- Supports the upper end of a fixed gear pin in the plastic lid of a model servo.
- The pin is a hardened roller, 1.5 mm across. Heights run up from the place where the bush may begin, 0.15 mm above a steel gear that turns on the pin. The pin ends at 2.4, or up to 0.27 lower.
- The lid is glass-filled nylon. It can offer a round seat from 0.3 to 2.6, the first 0.15 mm of it a lead-in, in a boss 5.4 mm across.
- Side load on the pin at stall: 110 N, in both directions.
- The lid is lowered over the standing pin, and the owner may lift it off again for service.
- -10 to 50 °C, some grease.
- 30,000 bushes a year.

Straight in the nylon, the pin would press with 110 / (1.5 x 1.95) = 38 MPa, reversing with every change of direction, and the hole would grow. A bush 3.0 mm across, seated over 1.85 mm between its chamfers, lowers that to 110 / (3 x 1.85) = 20 MPa and still leaves 1.2 mm of boss around it.

It is turned from free-cutting brass bar, 2.6 mm long. The lowest 0.3 mm stands out of the plastic, so if the gear floats up, its steel end rubs on brass and not on the lid.

The bore is 1.52 mm, a slip fit on the pin, so the lid goes on and comes off by hand. A 0.3 mm lead-in at the bottom finds the pin. The top edge has a 0.3 mm chamfer outside, because that end goes first into the seat. The seat is moulded 2.97 mm across, so the bush is pressed in by 0.03 mm and stays in the lid when the lid comes off.

The model, in OpenSCAD:

```openscad
// Pin bush. It starts at z = 0, like the brief's heights; the Z_ values below are heights above the servo's underside.

$fn = 96;

LEAD_IN = 0.3;
Z_DECK = 25.3;  // the floor under the gears
TOOTH_CHAMFER = 0.15;
PIN_BORE = 1.52;
Z_CENTRE_PIN_TOP = 37.7;
PIN_END_PLAY = 0.2;  // over the longest pin
BUSH_D = 3.0;  // spreads the pin's 110 N in the lid
THRUST_PAD = 0.2;
RUN = 0.05;  // grease film at a thrust face
END_PLAY = 0.15;
FACE_GAP = 0.5;  // between gears that overlap: twice what they can float together
WHEEL_1_FACE = 1.0;
WHEEL_2_FACE = 1.2;
PINION_3_SPIGOT = 1.7;
OUTPUT_FACE = 4.2;
Z_GEAR_1 = Z_DECK + THRUST_PAD + RUN;
Z_WHEEL_2 = Z_GEAR_1 + WHEEL_1_FACE + FACE_GAP;
Z_GEAR_3 = Z_WHEEL_2 + WHEEL_2_FACE + FACE_GAP;  // underside of its pinion and of the output wheel
Z_HAT = Z_GEAR_3 + OUTPUT_FACE;  // top of the output wheel
Z_WHEEL_3 = Z_HAT + FACE_GAP;
Z_BUSH = Z_WHEEL_3 + PINION_3_SPIGOT + END_PLAY;
BUSH_LENGTH = Z_CENTRE_PIN_TOP + PIN_END_PLAY - Z_BUSH;

// The bore's half section from z = length down to 0, with its lead-in at z = 0.
function pin_bore(length) =
    let (r = PIN_BORE / 2)
    [[r, length], [r, LEAD_IN], [r + LEAD_IN, 0]];

r = BUSH_D / 2;
c = TOOTH_CHAMFER;

rotate_extrude()
    polygon(concat(
        [[r - c, 0], [r, c], [r, BUSH_LENGTH - LEAD_IN], [r - LEAD_IN, BUSH_LENGTH]],
        pin_bore(BUSH_LENGTH)
    ));
```
